- Job: the visible face of a small camera, round its lens.
- It sits in a recess 34.6 mm square and 3 mm deep, and should end flush with the rim. Datum: centre of the recess, y up.
- Behind it is a flat frame with a window 23 x 27 mm, to which it is fixed.
- The lens barrel is 9 mm across, centred at (0, 2), and ends 1.8 mm behind the outer face. Its front glass is 6.4 mm across.
- Nothing may enter a view of 120 degrees.
- The face should look black and glossy without further finishing.
- Dry rooms, no load beyond touch.
- Make 20 a year.

Black acrylic sheet comes glossy, so only the edges and the lens opening need cutting. I route it from 3 mm sheet, which fills the recess to its rim. At 34.2 mm square it has 0.2 mm of play on each side.

The eye is 9.4 mm across, 0.2 mm clear of the barrel all round. From the barrel's tip outwards it opens as a 120 degree cone to 13.4 mm, then into a dish 15 mm across and 0.6 mm deep. A ray leaving the edge of the glass at 60 degrees is 6.3 mm off the axis at the outer face, inside the dish's 7.5 mm radius, so the view stays clear.

The back is left flat for cementing to the frame.

The model, in build123d:

```python
"""Camera front."""

import math
from build123d import *

DOWN = (Align.CENTER, Align.CENTER, Align.MAX)
CUT = Mode.SUBTRACT
CASE_W = 37
CASE_RIM = 1.2
FRONT_T, FRONT_CORNER, FRONT_PLAY = 3, 0.5, 0.2
LENS_Y, DISH_D, DISH_STEP, CONE_D, CONE_ANGLE, EYE_D = 2, 15, 0.6, 13.4, 120, 9.4
REBATE_W = CASE_W - 2 * CASE_RIM

cone_h = (CONE_D - EYE_D) / 2 / math.tan(math.radians(CONE_ANGLE / 2))
with BuildPart() as part:
    with BuildSketch():
        RectangleRounded(REBATE_W - 2 * FRONT_PLAY, REBATE_W - 2 * FRONT_PLAY, FRONT_CORNER)
    extrude(amount=FRONT_T)
    with Locations((0, LENS_Y, FRONT_T)):
        CounterBoreHole(EYE_D / 2, DISH_D / 2, DISH_STEP)
    with Locations((0, LENS_Y, FRONT_T - DISH_STEP)):
        Cone(EYE_D / 2, CONE_D / 2, cone_h, align=DOWN, mode=CUT)

result = part.part
```
